Inside the hub of a robot's cast aluminium arm, eighteen M12 bolts of class 12.9 on a 160 mm circle pull the 20 mm thick hub floor against a reducer. Each is tightened to about 70 kN, and its 18 mm head would sink into the aluminium. Design what goes between heads and floor. It has to come in through a 256 mm opening, and lies in clean, dry purge air. The joint transmits up to 6,000 N m by friction between arm and reducer. We build 400 robots a year with one such joint each.

The head's edge is rounded, so its bearing face may be only 17.23 mm across. Over a 13.5 mm hole that leaves π/4 × (17.23² − 13.5²) = 90 mm², so 70 kN would press with about 780 MPa. Cast aluminium yields far below that.

Eighteen loose washers would help, but they are fiddly to place deep in a hub. I use one steel ring with all the holes in it. It is 134 mm inside and 186 mm outside, so each bolt has a 26 mm wide band, and the bolts stand 28 mm apart. Averaged over the whole face, less the holes, the pressure falls to 18 × 70 kN / 10,500 mm² = 120 MPa. A thickness of 5 mm lets the load spread from the head to about the band's width.

The ring is flat and its holes are plain 13.5 mm clearance holes, so laser cutting from 5 mm wear plate of 450 HB finishes it in one step. S355 won't do: the heads press on the ring with the same 780 MPa as on a bare floor, and S355 bears only about 760 MPa under a bolt head, so they could bed in and the bolts would lose preload. The wear plate yields at about 1,200 MPa. Blackening is enough in dry air.

The model, in CadQuery:

```python
"""Clamp ring."""

import cadquery as cq

CLEAR = {3: 3.4, 4: 4.5, 5: 5.5, 6: 6.6, 8: 9, 10: 11, 12: 13.5, 16: 18}
CARRIER_BOLTS = (160, 18)  # bolt circle diameter, count
CARRIER_SCREW = 12
CLAMP_RING = (134, 186, 5)  # it spreads the load of J2's carrier bolts over the aluminium

bore, d, thickness = CLAMP_RING
bolt_circle, count = CARRIER_BOLTS

result = (
    cq.Workplane("XY")
    .circle(d / 2)
    .circle(bore / 2)
    .extrude(thickness)
    .copyWorkplane(cq.Workplane("XY", origin=(0, 0, thickness)))
    .polarArray(bolt_circle / 2, 0, 360, count)
    .hole(CLEAR[CARRIER_SCREW], thickness)
)
```
